Four batteries, 76 kg together, stand as one block on a flat 3 mm tray in a vehicle that jolts and tilts. The block's left and right faces are 350 mm long, and each needs a stop that keeps it from sliding sideways under 750 N. Foam round the batteries' feet meets the stop between 3 and 28 mm above the tray. An upright M8 hold-down bolt passes through the tray 17 mm outside the face, at mid-length, and the tray's folded edge rises 46 mm outside it. The stops must come off for service. That makes 240 a year.

Rolled angle, 30 × 30 × 3 in S235, already has the right shape, so it is only sawn and drilled. Its upright leg covers the full height of the foam. The 750 N acts about 12.5 mm above the foot, and over a length of 260 mm bends the leg with only 24 MPa. The foot ends 16 mm short of the tray's folded edge and so clears its bend.

Three holes lie in one row, 17 mm from the back. The middle one is 9 mm for the hold-down bolt, which then also pins the stop to the tray. Two of 5.5 mm, 220 mm apart, take M5 screws that keep the stop square to the batteries. At 17 mm their heads are well clear of the upright leg, so a screwdriver goes straight down.

The model, in CadQuery:

```python
"""Side stop."""

import cadquery as cq

SIDES = (-1, 1)
ANGLE = (30, 30, 3)
SIDE_STOP_L = 260
SIDE_STOP_HOLE = 17
SIDE_STOP_SCREWS = 220


def angle_stop(length, hole, spacing, offset):
    w, h, wall = ANGLE
    stop = (
        cq.Workplane("YZ")
        .polyline([(0, 0), (w, 0), (w, wall), (wall, wall), (wall, h), (0, h)])
        .close()
        .extrude(length / 2, both=True)
    )
    screws = (
        cq.Workplane("XY")
        .pushPoints([(s * spacing / 2, offset) for s in SIDES])
        .circle(hole / 2)
        .extrude(wall)
    )
    return stop.cut(screws)


stop = angle_stop(SIDE_STOP_L, 5.5, SIDE_STOP_SCREWS, SIDE_STOP_HOLE)
stop = stop.cut(
    cq.Workplane("XY").center(0, SIDE_STOP_HOLE).circle(4.5).extrude(ANGLE[2])  # for the clamp bolt
)

result = stop
```
